A diver is towed by a gull-wing handlebar, 406 mm wide, which slides aft onto an underwater scooter; this part is its lower half. Coordinates are x from the centre, y aft and z up from the floor. The seam with the upper half runs at z 124.5 in the middle, rises to about 148 near x 109 and falls to about 87 at the tips. At the front of the middle it dips to z 110.5, round the nose of the centre block. Twelve 2.9 mm screws join the halves from below, at x ±31, ±33, ±84, ±96, ±161 and ±172. On the scooter's back, at z 100, stands a T-rail from y −36 to 54: neck 22 wide, head 30 wide between z 103 and 106. It passes on 78 N. Two catch teeth rise to z 102.4 at x ±17.5 to 21.5, y 58.5 to 63. A sealed transmitter, 49 × 74 mm, rests inside at z 109, held by screws at x ±29, y 8. Two trigger frames, each about 60 mm long and 14 mm high, are held between the halves at the front of the grips, near x ±140. A strap passes through both halves at the tail, in a slot of about 39 × 6.5 mm at y 77.5 to 84. The bar floods with sea water. Yearly need: 10,000.

The diver's whole 78 N enters the scooter here, so I use nylon with 30 per cent glass, injection moulded with 2.4 mm walls. The mould parts along the gull-wing seam.

The floor has a slot 22.5 mm wide for the rail's neck. It is closed at the front, where the tow load bears on about 43 mm², or 1.8 MPa. At the tail its mouth widens to about 31 mm to let the rail's head in. Two ribs beside the slot stiffen its edges and carry the transmitter, and two windows receive the catch teeth.

Each screw sits in a tube with a 6 mm well, which brings the head up to a 2.5 mm floor near the seam. Short screws can then serve even where the bar is deep. Cross ribs stiffen the bends. A 3 mm hole at the low point of each grip lets the water out. These two holes cannot drain the bays between the cross ribs: the ribs at x ±62 stand on the floor from wall to wall, and alone would hold back water up to 16 mm deep. So each bay has a 3 mm hole through the floor too, at x ±65, y 0, close beside the rib, where the floor is lowest; under 1 mm of water stays.

CAD program (FreeCAD, mm):

```python
"""Lower shell."""

import math

import FreeCAD as App
import Part
from FreeCAD import Vector

WALL = 2.4  # moulded shells
DRAFT = 1.0
LEAST_DRAFT = 0.7  # deep cores, ribs and bosses
SLIP = 0.25  # play between mouldings that slide on each other
SIDES = (1, -1)  # left, right
PILOT = {2.2: 1.75, 2.9: 2.3, 3.5: 2.8}  # cored holes for thread-forming screws
CLEAR = {2.2: 2.5, 2.9: 3.3, 3: 3.4, 3.5: 4.1}
BACK_Z = 100
RAIL_Y, RAIL_NECK, RAIL_HEAD, RAIL_Z = (-36, 54), 11, 15, (103, 106)  # T-rail, half widths
TOOTH_X = (17.5, 21.5)
TOOTH_Y = (58.5, 63)
BAR_PARTING = [(54, 124.5, 34), (113, 154, 30), (190, 91, 15), (230, 78, 0)]
BAR_BOTTOM = [(52, BACK_Z + SLIP, 34), (114, 138.5, 18), (181.5, 77, 14), (230, 77, 0)]
GRIP_DROOP, GRIP_SWEEP = 39.3, 30
STATIONS = [(0, -53, 0, -37, 0, -44, 7, 7), (24, -53, 24, -37, 24, -44, 7, 7), (46, -53, 45, -38, 46, -42, 7, 7), (70, -55, 68, -44, 70, -42.5, 7, 7),
            (94, -58.5, 92, -50, 93, -46, 7, 7), (110, -60, 109, -53, 107, -46.5, 7, 7), (123, -58.5, 123, -53.5, 118, -42.5, 7.5, 7.5), (136, -52.5, 137, -47.5, 128, -35, 8, 8),
            (160, -35, 160, -31.5, 148, -18, 8, 8), (180, -19.5, 179.5, -16.5, 165, -3.5, 8, 7), (193, -8.5, 192, -5.5, 180, 3, 7, 6), (200.5, 2, 198, 3, 189, 8.5, 7, 5),
            (203, 13, 200, 12, 192.5, 14, 7, 4.5), (200.5, 24, 198, 20, 190.5, 19, 7, 5), (191, 29, 191, 22.5, 182, 20.5, 7, 6), (178, 24.5, 178, 16, 167.5, 15, 8, 7),
            (158, 12.5, 156, 2.5, 149.5, 3.8, 8, 8), (140, 1, 136, -8, 133, -6, 8, 8), (127, -4.5, 123, -12, 123, -10.5, 7.5, 7.5), (115, -3.5, 111, -11, 112, -11.5, 7, 7),
            (103, 7, 100, -4, 98, -3, 7, 7), (90, 25, 88, 10, 82, 12.5, 7, 7), (73, 48, 72, 29, 64, 35.5, 7, 7), (55, 72, 54, 46, 48, 60, 7, 7),
            (41, 87, 40, 54, 35, 73, 7, 7), (24, 92.5, 22, 56, 20, 72, 7, 7), (0, 93, 0, 56, 0, 70, 7, 7)]
BAND_LEAN = 0.07  # the band leans away from the parting all round, also on the grips
BLOCK_BELOW = [(29, -75, 11), (42, -50, 6), (42, -20, 3)]  # centre block, half its plan
NOSE_PARTING = [(-69.5, 110.5), (-55, BAR_PARTING[0][1])]
STRAP_SLOT = [(-19.5, 77.5, 2.5), (19.5, 77.5, 2.5), (19.5, 84, 2.5), (-19.5, 84, 2.5)]
BAR_SCREWS = [(96, -49), (172, -12), (161, 4.5), (84, 17), (31, -36), (33, 56)]
BAR_RIBS = [(62, -52, 60), (108, -58, 1)]  # x, from y, to y
BOSS_DROP, BOSS_FLOOR = 3.5, 2.5
GRIP_DRAIN = (187, 14)  # the handlebar floods, and drains at each grip's lowest point
BAY_DRAIN = (65, 0)  # and at the lowest point of each bay between the cross ribs
TRIGGER_AT = (136, -52)
FRAME_X = (-13.5, 36)
FRAME_HALF = 7
RIDGE_Y = -12
CAPSULE_Y = 8
CAPSULE_Z = (109, 126)
CAPSULE_EAR_X = 29
FLANK = App.Placement(Vector(), App.Rotation(Vector(1, 1, 1), 120))  # sketches in y, z that run along x
FRONT = App.Placement(Vector(), App.Rotation(Vector(1, 0, 0), 90))  # sketches in x, z that run along -y


def outline(points):
    """A wire in XY through corners (x, y) or (x, y, radius)."""
    spots, arcs = [Vector(p[0], p[1], 0) for p in points], []
    for k, p in enumerate(points):
        here = spots[k]
        back, on = (spots[k - 1] - here).normalize(), (spots[(k + 1) % len(spots)] - here).normalize()
        radius, half = (p[2] if len(p) > 2 else 0), back.getAngle(on) / 2
        reach = radius / math.tan(half)
        middle = here + (back + on).normalize() * (radius / math.sin(half) - radius) if radius else None
        arcs.append((here + back * reach, middle, here + on * reach))
    edges = []
    for (a, middle, b), (following, _, _) in zip(arcs, arcs[1:] + arcs[:1]):
        if middle is not None:
            edges.append(Part.Arc(a, middle, b).toShape())
        if (following - b).Length > 1e-5:
            edges.append(Part.LineSegment(b, following).toShape())
    return Part.Wire(edges)


def inset(points, by):
    """The same corners, with every side moved inward."""
    spots, moved = [Vector(p[0], p[1], 0) for p in points], []
    hand = math.copysign(1, sum(a.cross(b).z for a, b in zip(spots, spots[1:] + spots[:1])))
    for k, p in enumerate(points):
        a, b = (spots[k] - spots[k - 1]).normalize(), (spots[(k + 1) % len(spots)] - spots[k]).normalize()
        shift = Vector(-a.y - b.y, a.x + b.x, 0) * (hand * by / (1 + a.dot(b)))
        radius = p[2] if len(p) > 2 else 0
        moved.append((p[0] + shift.x, p[1] + shift.y, radius and max(radius - by * math.copysign(1, hand * a.cross(b).z), 0.2)))
    return moved


def box(x0, x1, y0, y1, radius=0):
    return [(x0, y0, radius), (x1, y0, radius), (x1, y1, radius), (x0, y1, radius)]


def both(half):
    """A whole outline from its half on +x."""
    return [*half, *[(-p[0], *p[1:]) for p in reversed(half) if p[0]]]


def slope(degrees):
    return math.tan(math.radians(degrees))


def prism(points, start, end, draft=0.0, on=App.Placement()):
    """An outline drawn from start to end along the plane's normal; it narrows toward end by the draft."""
    first = outline(points)
    first.Placement = on * App.Placement(Vector(0, 0, start), App.Rotation())
    if not draft:
        return Part.Face(first).extrude(on.Rotation.multVec(Vector(0, 0, end - start)))
    last = outline(inset(points, abs(end - start) * slope(draft)))
    last.Placement = on * App.Placement(Vector(0, 0, end), App.Rotation())
    return Part.makeLoft([first, last], True, True)


def peg(d, start, end, draft=0.0, at=(0, 0)):
    """A round boss or core pin of diameter d at start, which narrows toward end by the draft."""
    foot, way = Vector(at[0], at[1], start), Vector(0, 0, math.copysign(1, end - start))
    length = abs(end - start)
    if draft:
        return Part.makeCone(d / 2, d / 2 - length * slope(draft), length, foot, way)
    return Part.makeCylinder(d / 2, length, foot, way)


def pair(shape):
    """A feature and its mirror image across x = 0."""
    return [shape, shape.mirror(Vector(0, 0, 0), Vector(1, 0, 0))]


def under_points(profile):
    return both([*profile, (profile[-1][0], 0)])


def under(profile, lift=0.0):
    """All that lies below one of the handlebar's front outlines."""
    return prism(inset(under_points(profile), -lift), -150, 150, on=FRONT)


def samples(profile):
    spots = set()
    for e in outline(under_points(profile)).Edges:
        first, last = e.ParameterRange
        for k in range(41):
            p = e.valueAt(first + (last - first) * k / 40)
            if p.y > 1 and p.x < profile[-1][0] - 1:
                spots.add((round(p.x, 4), p.y))
    return sorted(spots)


def height(profile, x):
    """Height and gradient of a front outline at x."""
    table = samples(profile)
    k = next(i for i, spot in enumerate(table) if spot[0] >= x)
    (x0, z0), (x1, z1) = table[k - 1], table[k]
    return z0 + (z1 - z0) * (x - x0) / (x1 - x0), (z1 - z0) / (x1 - x0)


def tangents(points):
    ring = [Vector(-points[1].x, points[1].y, points[1].z), *points, Vector(-points[-2].x, points[-2].y, points[-2].z)]
    return [((b - a).normalize() + (c - b).normalize()).normalize() for a, b, c in zip(ring, ring[1:], ring[2:])]


def loop(points):
    """A closed curve through the stations on +x and their mirror images."""
    run = [0.0]
    for a, b in zip(STATIONS, STATIONS[1:]):
        run.append(run[-1] + math.dist(a[:2], b[:2]))
    steps = [b - a for a, b in zip(run, run[1:])]
    inner = range(1, len(points) - 1)
    # derivatives at the stations of the cubic spline that crosses x = 0 squarely
    rows = [(0.0, Vector((points[1].x - points[0].x) / steps[0], 0, 0))]
    for i in inner:
        h0, h1 = steps[i - 1], steps[i]
        c, d = rows[-1]
        pivot = 2 * (h0 + h1) - h1 * c
        right = ((points[i] - points[i - 1]) * (h1 / h0) + (points[i + 1] - points[i]) * (h0 / h1)) * 3
        rows.append((h0 / pivot, (right - d * h1) * (1 / pivot)))
    ways = [Vector((points[-1].x - points[-2].x) / steps[-1], 0, 0)]
    for c, d in reversed(rows):
        ways.append(d - ways[-1] * c)
    ways.reverse()
    poles = [points[0], points[0] + ways[0] * (steps[0] / 3)]
    for i in inner:
        h0, h1 = steps[i - 1], steps[i]
        bend = (points[i + 1] - points[i]) * (1 / h1) - (ways[i] * 2 + ways[i + 1]) * (1 / 3)
        poles.append(points[i] + ways[i] * ((h1 - h0) / 3) - bend * h0)
    poles += [points[-1] - ways[-1] * (steps[-1] / 3), points[-1]]
    mults = [4] + [1] * len(inner) + [4]
    half, other = Part.BSplineCurve(), Part.BSplineCurve()
    half.buildFromPolesMultsKnots(poles, mults, run, False, 3)
    other.buildFromPolesMultsKnots([Vector(-p.x, p.y, p.z) for p in reversed(poles)], mults, [run[-1] - t for t in reversed(run)], False, 3)
    return Part.Wire([half.toShape(), other.toShape()])


def wing(wall=0.0):
    """The gull wing below its parting, and a little past it: a band, a crowned chamfer and the underside. With wall: the room inside."""
    rim = [Vector(s[0], s[1], height(BAR_PARTING, s[0])[0]) for s in STATIONS]
    rows = []
    for s, p, along in zip(STATIONS, rim, tangents(rim)):
        out = Vector(along.y, -along.x, 0).normalize()
        band = Vector(0, 0, -1) + out * min(-BAND_LEAN, height(BAR_PARTING, p.x)[1] * out.x)
        x, y = s[4:6]
        crease, edge = p + band * s[7], Vector(x, y, height(BAR_BOTTOM, x)[0])
        chord = edge - crease
        crown = out * (min(-chord.dot(out) * 0.12, 1.8) * min(abs(chord.z) / 12, 1))
        rows.append([p - band * 3, crease, *(crease + chord * t + crown * (4 * t * (1 - t)) for t in (0.55, 1.1))])
    loops = [list(c) for c in zip(*rows)]
    if wall:
        for k, ways in enumerate([tangents(c) for c in loops]):
            for i, (row, along) in enumerate(zip(rows, ways)):
                normals = [(row[j + 1] - row[j]).cross(along).normalize() for j in (max(k - 1, 0), min(k, 2))]
                shift = (normals[0] + normals[1]) * (wall / (1 + normals[0].dot(normals[1])))
                loops[k][i] = row[k] - shift
        for i, (row, along) in enumerate(zip(rows, tangents(rim))):
            out = Vector(along.y, -along.x, 0).normalize()
            for k in (0, 1):  # the band keeps its draft inside too
                was, now = row[k], loops[k][i]
                loops[k][i] = now - out * max(0.0, (now - was).dot(out) + 0.8 * wall)
    past, crease, middle, edge = [loop(c) for c in loops]
    near = loop([Vector(p.x, p.y, 200 + wall) for p in loops[0]])
    far = loop([Vector(p.x, p.y, 50 - wall) for p in loops[3]])
    faces = [Part.Face(near), Part.Face(far), *Part.makeLoft([near, past, crease], False, True).Faces,
             *Part.makeLoft([crease, middle, edge], False, False, False, 8).Faces, *Part.makeLoft([edge, far], False, True).Faces]
    skin = Part.makeCompound(faces)
    skin.sewShape(1e-5)
    blank = Part.makeSolid(skin)
    if not blank.isValid():
        blank.fix(1e-6, 1e-6, 1e-3)
    return blank.cut(under(BAR_BOTTOM, wall))


def block(wall=0.0):
    """The centre block below the parting. With wall: the room inside."""
    chin = [(-80, 108.6), (-53, BACK_Z + SLIP), (0, BACK_Z + SLIP), (0, 140), (-80, 140)]
    plan = inset(both(BLOCK_BELOW), wall - 3 * slope(12))
    return prism(plan, BAR_PARTING[0][1] + 3, BACK_Z - 1, 12).common(prism(inset(chin, wall), -60, 60, on=FLANK))


def below_parting():
    """All that lies below the seam between the handlebar's shells; the seam dips round the centre block's nose."""
    (y0, z0), (y1, z1) = NOSE_PARTING
    dip = [(-160, z0), (y0, z0), (y1, z1), (y1, 160), (-160, 160)]
    return under(BAR_PARTING).cut(prism(dip, -44, 44, on=FLANK))


def trigger_plane(side):
    down, sweep = math.radians(GRIP_DROOP), math.radians(GRIP_SWEEP)
    out = Vector(side * math.cos(down), 0, -math.sin(down))
    along, forward = out * math.cos(sweep) + Vector(0, math.sin(sweep), 0), out * math.sin(sweep) - Vector(0, math.cos(sweep), 0)
    origin = Vector(side * TRIGGER_AT[0], TRIGGER_AT[1], height(BAR_PARTING, TRIGGER_AT[0])[0])
    normal = along.cross(forward)
    return App.Placement(origin, App.Rotation(along, normal.cross(along), normal, "ZXY"))


def frame_section():
    """The trigger frame from the front. Its ends are pointed, so that both shells draw off it."""
    (x0, x1), point = FRAME_X, FRAME_HALF * slope(38)
    return [(x0 - point, 0), (x0, -FRAME_HALF), (x1, -FRAME_HALF), (x1 + point, 0), (x1, FRAME_HALF), (x0, FRAME_HALF)]


def frame_ridge(grow=0.0):
    y, z = RIDGE_Y, FRAME_HALF
    section = [(y - 2.4, -z + 0.5), (y - 1.3, -z - 1.5), (y + 1.3, -z - 1.5), (y + 2.4, -z + 0.5)]
    ridge = prism(inset(section, -grow), FRAME_X[0] + 2 - 20 * grow, FRAME_X[1] - 2 + 20 * grow, on=FLANK)
    return [ridge, ridge.mirror(Vector(0, 0, 0), Vector(0, 0, 1))]


def frame_seats():
    """The room that the two trigger frames take out of the shells."""
    seat = prism(inset(frame_section(), -0.05), -8, 26, on=FRONT).fuse(frame_ridge(0.05)).removeSplitter()
    return [seat.transformed(trigger_plane(s).toMatrix()) for s in SIDES]


def boss_face(x):
    return height(BAR_PARTING, x)[0] - BOSS_DROP


def bar_screws():
    return [(s * x, y) for s in SIDES for x, y in BAR_SCREWS]


def bar_ribs():
    """Cross ribs at the bends, and the ribs that cradle each trigger frame."""
    ribs = []
    for x, y0, y1 in BAR_RIBS:
        edge = height(BAR_PARTING, x)[0] - 3
        ribs += pair(prism(box(x - 0.55, x + 0.55, y0 - 6, y1 + 6), edge, edge - 26, -LEAST_DRAFT))
    for along in (-4, 24):
        p = trigger_plane(1).multVec(Vector(along, RIDGE_Y, FRAME_HALF))
        ribs += pair(prism(box(p.x - 0.65, p.x + 0.65, p.y - 6, p.y + 5), p.z + 4, p.z - 16, -LEAST_DRAFT))
    return ribs


def strap_tube(wall):
    rim = BAR_PARTING[0][1]
    return prism(inset(STRAP_SLOT, 0.6 - wall), rim + 0.01 * (wall < 1), rim - 26, -2)


def half_shell():
    skin = wing().fuse(block()).removeSplitter()
    skin = skin.common(below_parting())
    return skin.cut(wing(WALL)).cut(block(WALL))


def half_room():
    """A shell's room, out to the middle of its wall: bosses and ribs end there."""
    return wing(WALL / 2).fuse(block(WALL / 2)).removeSplitter()


def screw_well(x, y):
    seat = boss_face(abs(x)) - BOSS_FLOOR
    return peg(6, seat, seat - 24, -LEAST_DRAFT, (x, y))


def screw_hole(x, y):
    """The well for a screw's head, its clearance hole and the recess in the boss's face."""
    face = boss_face(abs(x))
    return screw_well(x, y).fuse([peg(CLEAR[2.9], face - 3, face, at=(x, y)), peg(6, face, face + 1, -20, (x, y))])


def rail_slot():
    """The T-slot's neck, and its mouth at the tail."""
    neck, head = RAIL_NECK + SLIP, RAIL_HEAD + SLIP
    return prism(both([(neck, RAIL_Y[0] - 0.05, 2), (neck, 64), (head + 0.2, 68), (head + 0.2, 80, 1)]), BACK_Z - 1, RAIL_Z[1] + 3, 0.55)


def tooth_windows():
    return pair(prism(inset(box(*TOOTH_X, *TOOTH_Y), -SLIP), BACK_Z - 4, BACK_Z + 4))


def drain(at):
    sole = height(BAR_BOTTOM, at[0])[0]
    return peg(3, sole + 2 * WALL, sole - 2, -DRAFT, at)


floor, ear = BACK_Z + SLIP + WALL - 0.5, (CAPSULE_EAR_X, CAPSULE_Y)
tubes = [peg(9.2, boss_face(abs(x)) + 0.8, boss_face(abs(x)) - 28, -LEAST_DRAFT, (x, y)) for x, y in bar_screws()]
bearers = pair(prism(box(RAIL_HEAD + 1, RAIL_HEAD + 2.3, RAIL_Y[0] - 3, RAIL_Y[1]), CAPSULE_Z[0], floor, -DRAFT))  # stiffen the slot and carry the transmitter
room = half_room()
inside = [*tubes, *bar_ribs(), strap_tube(1.8), *bearers, *pair(peg(6, CAPSULE_Z[1] - WALL, floor, -LEAST_DRAFT, ear))]
shell = half_shell().fuse([room.common(feature) for feature in inside]).removeSplitter()
shell = shell.cut([*(screw_hole(x, y) for x, y in bar_screws()),
                   *pair(peg(PILOT[2.9] + 0.05, CAPSULE_Z[1] - WALL, floor + 1, 0.5, ear)), strap_tube(0), rail_slot(), *tooth_windows(),
                   *frame_seats(), *pair(drain(GRIP_DRAIN)), *pair(drain(BAY_DRAIN))])

result = shell.removeSplitter()
Part.show(result)
```
